- Rib on the rear of a band saw's back plate, beside the drive. It stiffens the plate and carries the coolant distributor.
- Datum: drive wheel's axis; x toward the cut, v up the plate; depth counts backward from the plate's rear face.
- Back plate: 15 mm thick. Its throat opens at x 307, below v 186.
- Distributor: foot 42 x 32 mm, standing on the rib at v 233, centred at x 148, depth 62. Two M5 screws, 22 mm apart at depth 54, reach 10 mm below the foot.
- Motor: its body ends at x -30. Flange bolts at x -36, depth 78, are drawn out on this side and need room for a hand.
- Load: the band pulls with 28.4 kN, 97.5 mm in front of the plate's middle, and bends it with 2.77 kN m. A box beam and other ribs share this.
- Coolant drips on it; 300 a year.

Two jobs meet in one flat piece: a rib on edge to the plate, whose upper side is also the distributor's shelf. It is laser-cut from 12 mm S235, then welded on and painted with the frame.

The rib is 272 mm long and ends 14 mm short of the throat, where the plate begins to lose its height. It is 85 mm deep. Even if it took the whole 2.77 kN m alone, the section through an M5 hole would see 2,770,000 / 14,010 mm³ = 198 N/mm², still below the yield of S235. The distributor's foot reaches to a depth of 78 mm, so it stands wholly on the rib.

With 12 mm of thickness, the screws find their 10 mm of thread without nuts.

Toward the motor the end is cut at a slant. The gap to the motor's body grows from 51 mm at the plate to 101 mm at the rib's rear edge, which leaves a hand room at the flange bolts. That hand passes the rib's edges, which the laser leaves sharp. So, before welding, the rib gets a chamfer of 0.4 mm on both sides, along every edge but the one welded to the plate.

The part in FreeCAD (millimetres):

```python
"""Drive rib. The drive wheel's axis lies at x = -783, y = 0 is the plate's rear face with depth toward -y, and z is v."""

import FreeCAD as App
import Part
from FreeCAD import Vector


def about(size, middle=0):
    """The two ends of a size that is centred on middle."""
    return middle - size / 2, middle + size / 2


RIB_T = 12
EDGE_BREAK = 0.4  # chamfer on the cut edges that a hand meets
DRIVE_RIB_V = 233
DISTRIBUTOR, DISTRIBUTOR_HOLES = Vector(-635, -62, DRIVE_RIB_V), [Vector(x, 8, 20) for x in about(22)]

corners = [(-490, 0), (-762, 0), (-762, -12), (-712, -85), (-490, -85)]
outline = Part.makePolygon([Vector(x, y, DRIVE_RIB_V - RIB_T) for x, y in corners + corners[:1]])
rib = Part.Face(outline).extrude(Vector(0, 0, RIB_T))
free_edges = [e for e in rib.Edges if e.BoundBox.ZLength < 1 and e.CenterOfMass.y < -1]  # of both sides; the edge at y = 0 is welded
rib = rib.makeChamfer(EDGE_BREAK, free_edges)

holes = [Part.makeCylinder(5 / 2, 40, DISTRIBUTOR + p, Vector(0, 0, -1)) for p in DISTRIBUTOR_HOLES]

result = rib.cut(holes)
Part.show(result)
```
